The electronics bay of a spraying drone lies between two flat plates, under a removable cover. This part closes one side of the bay against mist that gets past the cover's skirt, and holds the cover there.

Measured from the machine's centre (y outward) and the lower plate's top face (z = 0):
- The plate ends at y = 146 and has two M3 clearance holes at x = ±70, y = 140.
- The skirt's inner face is at y = 148.2 at z = 0 and leans inward by 4°. The part backs it up.
- An M3 thumb screw enters from outside at x = 0, 18 mm up the skirt. It is opened at every battery change, with no access from behind.
- The upper plate is at z = 36; arm clamps begin at x = ±110.
- Crop chemicals and dew.
- 400 a year.

The wall has to stand on one plate and follow a skirt that leans 4°, so it is an angle with a single fold, laser-cut from 1 mm sheet. I use 5052 because it takes an inside radius of 1 mm, equal to its thickness, where hard 6061-T6 tends to crack.

The 13 mm flange carries the two 3.4 mm holes. The wall is 33 mm high, which ends 3 mm below the upper plate's level, and 190 mm long, which leaves 15 mm to the clamp on each side.

The thumb screw is worked often, and 1 mm of sheet holds only two turns of an M3 thread. A 4.2 mm hole therefore takes a clinch nut, which stays put with nobody holding it from behind. Black anodising protects the metal from the chemicals.

The model, in CadQuery:

```python
"""Splash wall. z = 0 is the flange's underside and y = 0 the outer corner; the wall leans in with the canopy's skirt."""

import math
import cadquery as cq

CLEAR = {2: 2.4, 3: 3.4, 4: 4.5, 5: 5.5}  # clearance holes, by thread
PLATE_T = 2
POST_L = 297
POST_Z = 47
SOCKET_FLANGE_T = 6
BOTTOM_Z = POST_Z + POST_L + SOCKET_FLANGE_T
FLOOR_Z = BOTTOM_Z + PLATE_T
WALL_T, WALL_L, WALL_H, WALL_FLANGE, WALL_BEND_R, WALL_BOLT_X, WALL_BOLT_Y = 1, 190, 33, 13, 1, 70, 140
CANOPY_Z = 348
CANOPY_HALF = 150
CANOPY_T = 1.5
CANOPY_DRAFT = 4
THUMB_Z = 22
STANDOFF_D = 4.2


def polar(r, angle):
    return r * math.cos(math.radians(angle)), r * math.sin(math.radians(angle))


WALL_Y = CANOPY_HALF - (FLOOR_Z - CANOPY_Z) * math.tan(math.radians(CANOPY_DRAFT)) - CANOPY_T / math.cos(math.radians(CANOPY_DRAFT)) - 0.03
WALL_NUT_UP = CANOPY_Z + THUMB_Z - FLOOR_Z  # along the wall
WALL_NUT = cq.Plane(
    origin=(0, *polar(WALL_NUT_UP, 90 + CANOPY_DRAFT)),
    xDir=(1, 0, 0),
    normal=(0, *polar(1, CANOPY_DRAFT)),
)  # on the wall's outer face, z outward

lean = math.tan(math.radians(CANOPY_DRAFT))
top, across = polar(WALL_H, 90 + CANOPY_DRAFT), polar(WALL_T, 180 + CANOPY_DRAFT)
inner = (-WALL_T * (lean + math.hypot(1, lean)), WALL_T)

wall = (
    cq.Workplane("YZ")
    .polyline([
        (-WALL_FLANGE, 0),
        (0, 0),
        top,
        (top[0] + across[0], top[1] + across[1]),
        inner,
        (-WALL_FLANGE, WALL_T),
    ])
    .close()
    .extrude(WALL_L / 2, both=True)
)
wall = wall.edges(cq.selectors.NearestToPointSelector((0, 0, 0))).fillet(WALL_BEND_R + WALL_T)
wall = wall.edges(cq.selectors.NearestToPointSelector((0, *inner))).fillet(WALL_BEND_R)
wall = (
    wall.copyWorkplane(cq.Workplane("XY"))
    .pushPoints([(x, WALL_BOLT_Y - WALL_Y) for x in (-WALL_BOLT_X, WALL_BOLT_X)])
    .circle(CLEAR[3] / 2)
    .cutBlind(2 * WALL_T)
)
wall = (
    wall.copyWorkplane(cq.Workplane(WALL_NUT))
    .circle(STANDOFF_D / 2)
    .cutBlind(-2 * WALL_T)  # for the clinch nut
)

result = wall
```
